This plate separates two cells of an air-cooled hydrogen fuel cell stack, feeding hydrogen from its front and air from its back and passing 30 A. Measured from its centre, each neighbouring cell has a hard frame 87 x 150 mm, corners R4, 0.40 mm thick, with a 62 x 98 mm window and four round-ended hydrogen ports, 17 x 8.5 mm, long side across the width, at x ±31, y ±66.5. Identical plates lie beyond the frames, all facing one way. Silicone beads 0.9 mm wide and 0.4 mm high, moulded onto the plate, seal on the frames at 25% squeeze. Hydrogen at 2 bar gauge must flush its own water from upper to lower ports. Air at 10 mbar crosses the width and removes 18 W. The clamp is 9 kN, the water slightly acidic, the room for thickness 1.8 mm; 1,000 are needed a year.

Cooling sets the thickness. Forty-one straight air channels, 1.5 x 0.75 mm, pass the air at about 10 mbar; with 0.30 mm of relief in the front, a 1.5 mm sheet keeps a 0.45 mm web between the gases. 316L stands the acidic water, and a chromium nitride coat keeps its contact resistance low.

A bead 0.4 mm high at 25% squeeze needs seats 0.30 mm deep. One seat runs round the whole front, since all ports carry the same gas; on the back each port has its own 2 mm wide groove.

Six hydrogen channels make eight passes each, in two groups of three, to give enough pressure drop to push droplets out. Five air pitches match one 12.4 mm pass, so every rib meets a land of the next plate's straight rows.

At 1,000 a year dies don't pay, so the relief is milled, the round-floored channels with a 1 mm ball cutter.

CAD program (FreeCAD, mm):

```python
"""Bipolar plate. The front lies at z = 0, the back at z = -THICKNESS."""

import math

import FreeCAD as App
import Part
from FreeCAD import Vector

LENGTH, WIDTH, CORNER_R = 150, 87, 4
THICKNESS = 1.5  # leaves a web of 0.45 between hydrogen and air
GASKET_H = 0.4
SQUEEZE = 0.25
DEPTH = round(GASKET_H * (1 - SQUEEZE), 2)  # of gasket seats and hydrogen channels
PORT_L, PORT_W = 17, 8.5
PORT_X, PORT_Y = 31, 66.5
PORTS = [(x, y) for x in (-PORT_X, PORT_X) for y in (-PORT_Y, PORT_Y)]
FIELD_L, FIELD_W, FIELD_R = 120, 81, 6
RIM = 1  # land along the outline, round the ports and beside the channels' mouths: it bears on the frame
NECK_R = 0.55  # in the seat's corners beside the necks
CHANNEL_D = 1  # diameter of the hydrogen channels' round floor
COVE_R = CHANNEL_D / 2  # the front seat's walls have the same curve
PITCH = 2
GROUP = 3  # channels at each port
BAND = 2 * GROUP  # channels that wind side by side
PASSES = 8
PASS_GAP = 0.4  # more land between two passes
TURN_X, TURN_R = 23, 0.5  # innermost channel of a U-turn
AIR_W, AIR_DEPTH = 1.5, 0.75
AIR_BAND = 5  # behind each pass: the ribs are 1 wide, and each meets a land of the next plate
RING_W = 2  # groove round each port in the back, for the seal between hydrogen and air
ROWS = BAND * PASSES
TOP_ROW_Y = ((ROWS - 1) * PITCH + PASSES * PASS_GAP) / 2
ROW_Y = [TOP_ROW_Y - row * PITCH - (row + GROUP) // BAND * PASS_GAP for row in range(ROWS)]
MOUTH_X = [PORT_X + (i - (GROUP - 1) / 2) * PITCH for i in range(GROUP)]
NECK_W = (GROUP - 1) * PITCH + CHANNEL_D + 2 * RIM
AIR_ROWS = AIR_BAND * PASSES + 1
AIR_PITCH = (BAND * PITCH + PASS_GAP) / AIR_BAND


def route(x, row, lane, entry_lane, exit_lane):
    """A hydrogen channel's centre line from the upper to the lower port, as corners (x, y, radius).

    It bends into `row` and takes its first U-turn in `lane`; lane 0 is the innermost of a bend.
    """
    side = -1 if x > 0 else 1
    corners = [(x, PORT_Y, 0), (x, ROW_Y[row], TURN_R + entry_lane * PITCH)]
    for _ in range(PASSES - 1):
        turn_x, radius = side * (TURN_X + lane * PITCH), TURN_R + lane * PITCH
        next_row = row + 2 * lane + 1
        corners += [(turn_x, ROW_Y[row], radius), (turn_x, ROW_Y[next_row], radius)]
        row, lane, side = next_row, BAND - 1 - lane, -side
    return corners + [(x, ROW_Y[row], TURN_R + exit_lane * PITCH), (x, -PORT_Y, 0)]


RIGHT_ROUTES = [route(x, i, GROUP - 1 - i, i, GROUP + i) for i, x in enumerate(MOUTH_X)]
LEFT_ROUTES = [route(-x, BAND + i, GROUP - 1 - i, GROUP + i, GROUP + i) for i, x in enumerate(MOUTH_X)]


def rounded_box(width, length, radius, z, height):
    """A box centred on the z axis, with rounded upright edges."""
    box = Part.makeBox(width, length, height, Vector(-width / 2, -length / 2, z))
    upright = [e for e in box.Edges if abs(e.CenterOfMass.z - z - height / 2) < 1e-6]
    return box.makeFillet(radius, upright)


def port_slots(margin, z, height):
    """A solid slot at each port, wider than the port by `margin` all round."""
    s, r = (PORT_L - PORT_W) / 2, PORT_W / 2 + margin
    outline = Part.Wire([
        Part.LineSegment(Vector(-s, -r, z), Vector(s, -r, z)).toShape(),
        Part.Arc(Vector(s, -r, z), Vector(s + r, 0, z), Vector(s, r, z)).toShape(),
        Part.LineSegment(Vector(s, r, z), Vector(-s, r, z)).toShape(),
        Part.Arc(Vector(-s, r, z), Vector(-s - r, 0, z), Vector(-s, -r, z)).toShape(),
    ])
    slot = Part.Face(outline).extrude(Vector(0, 0, height))
    return [slot.translated(Vector(x, y, 0)) for x, y in PORTS]


def channel(corners):
    """A round bar along a route of square bends."""
    points = [Vector(x, y, CHANNEL_D / 2 - DEPTH) for x, y, _ in corners]
    edges = []
    start = points[0]
    for i in range(1, len(points) - 1):
        corner, radius = points[i], corners[i][2]
        back = (points[i - 1] - corner).normalize()
        ahead = (points[i + 1] - corner).normalize()
        bend_start = corner + back * radius
        bend_middle = corner + (back + ahead) * (radius * (1 - math.sqrt(0.5)))
        bend_end = corner + ahead * radius
        edges.append(Part.LineSegment(start, bend_start).toShape())
        edges.append(Part.Arc(bend_start, bend_middle, bend_end).toShape())
        start = bend_end
    edges.append(Part.LineSegment(start, points[-1]).toShape())

    # The circle faces -y and its seam lies on top, clear of the plate
    profile = Part.Wire([Part.makeCircle(CHANNEL_D / 2)])
    profile.Placement = App.Placement(
        points[0], App.Rotation(Vector(0, 0, 1), Vector(-1, 0, 0), Vector(0, -1, 0))
    )
    return Part.Wire(edges).makePipeShell([profile], True, False)


plate = rounded_box(WIDTH, LENGTH, CORNER_R, -THICKNESS, THICKNESS)
plate = plate.cut(port_slots(0, -THICKNESS, THICKNESS))

# Gasket seat of the front: one closed loop round the field and all ports
seat_h = 2 * COVE_R
seat = rounded_box(WIDTH - 2 * RIM, LENGTH - 2 * RIM, CORNER_R - RIM, -DEPTH, seat_h)
field = rounded_box(FIELD_W, FIELD_L, FIELD_R, -DEPTH, seat_h)
necks = [
    Part.makeBox(NECK_W, 2 * PORT_Y, seat_h, Vector(x - NECK_W / 2, -PORT_Y, -DEPTH))
    for x in (-PORT_X, PORT_X)
]
seat = seat.cut([field] + port_slots(RIM, -DEPTH, seat_h) + necks).removeSplitter()
neck_corners = [
    e for e in seat.Edges
    if abs(e.CenterOfMass.z - (seat_h / 2 - DEPTH)) < 1e-6
    and abs(abs(abs(e.CenterOfMass.x) - PORT_X) - NECK_W / 2) < 1e-5
]
seat = seat.makeFillet(NECK_R, neck_corners)
seat = seat.makeFillet(COVE_R, [e for e in seat.Edges if abs(e.CenterOfMass.z + DEPTH) < 1e-5])
plate = plate.cut(seat)

# Hydrogen channels
for corners in LEFT_ROUTES + RIGHT_ROUTES:
    plate = plate.cut(channel(corners))

# Seal grooves of the back
for outer, inner in zip(port_slots(RIM + RING_W, -THICKNESS, DEPTH), port_slots(RIM, -THICKNESS, DEPTH)):
    plate = plate.cut(outer.cut(inner))

# Air channels
plate = plate.cut([
    Part.makeBox(
        WIDTH, AIR_W, AIR_DEPTH,
        Vector(-WIDTH / 2, (i - (AIR_ROWS - 1) / 2) * AIR_PITCH - AIR_W / 2, -THICKNESS),
    )
    for i in range(AIR_ROWS)
])

result = plate.removeSplitter()
Part.show(result)
```
